- Holds a folded arm link for travel: the pin stands on the arm's root beam, and a latch on the link closes over it.
- Datum: the beam's outer surface, 1.9 mm cover sheet over a 7.94 mm steel wall with an M8 thread. The sheet has a 10 mm notch for the stud, open downward, and ends 12 mm below the pin's axis.
- The folded link's side stands about 105 mm away.
- Latch: a 38 mm bore over the last 20 mm before the link, with a funnel ahead of it. It arrives up to 10° askew.
- A sprung plunger with a rounded 4 mm nose and 3 mm stroke, 20 to 35 N, meets the pin about 88 mm out. It must snap in and let go by a firm pull, without a tool.
- Someone may lean on the end with 300 N.
- Made 40 times a year; fitted and removed from outside.

Leaning on the end gives 300 N × 0.1 m = 30 N m at the foot. A wide shoulder turns that into a modest pull on the thread. It is greatest when the end is pressed down, as the pin then tips over the sheet's lower edge, only 12 mm from its axis: 2.5 kN, or 88 MPa in the 6 mm thread relief. I turn pin and stud in one piece from 42CrMo4, so there is no joint between them to work loose.

The body is 34 mm thick and 100 long, which stops short of the link. Tilted 10° in the latch's bore it needs at most 37 of the 38 mm. The nose tapers to 22 mm over the last 8, to find the funnel.

The plunger's groove has a 29 mm floor, 2 mm wide, between 45° flanks. They open it to 7 mm, so the fold needn't be exact, and they push the plunger back when the link is pulled. A 6.6 mm cross hole, 25 mm from the foot, takes a bar for tightening. Zinc plating protects the sliding surfaces.

CAD program (CadQuery, mm):

```python
"""Parking pin."""

import cadquery as cq

PARK_D = 34
PARK_L = 100
PARK_STUD = 8

PARK_PROFILE = [(PARK_STUD / 2 - 0.8, -10), (PARK_STUD / 2, -9.2), (PARK_STUD / 2, 0), (PARK_D / 2 - 0.5, 0), (PARK_D / 2, 0.5), (PARK_D / 2, PARK_L - 8), (PARK_D / 2 - 6, PARK_L)]
PARK_GROOVE = (PARK_D - 5, PARK_L - 14, 2)  # the latch's plunger drops in here, and lets go over flanks of 45 degrees: the floor's diameter, start and width
PARK_RELIEF = (6, -2, 2)  # thread relief


def turn(profile):
    """Revolves (radius, z) points about z."""
    return cq.Workplane("XZ").polyline(profile).close().revolve(360, (0, 0, 0), (0, 1, 0))


(floor, low, width), (neck, start, length) = PARK_GROOVE, PARK_RELIEF
groove = turn([(floor / 2, low), (floor / 2 + 3, low - 3), (floor / 2 + 3, low + width + 3), (floor / 2, low + width)])
relief = cq.Workplane("XY", origin=(0, 0, start)).circle(PARK_D / 2 + 1).circle(neck / 2).extrude(length)
bar_hole = cq.Workplane("YZ", origin=(0, 0, 25)).circle(6.6 / 2).extrude(PARK_D, both=True)  # for a tommy bar

result = (
    turn([(0, PARK_PROFILE[0][1]), *PARK_PROFILE, (0, PARK_L)])
    .cut(groove)
    .cut(relief)
    .cut(bar_hole)
)
```
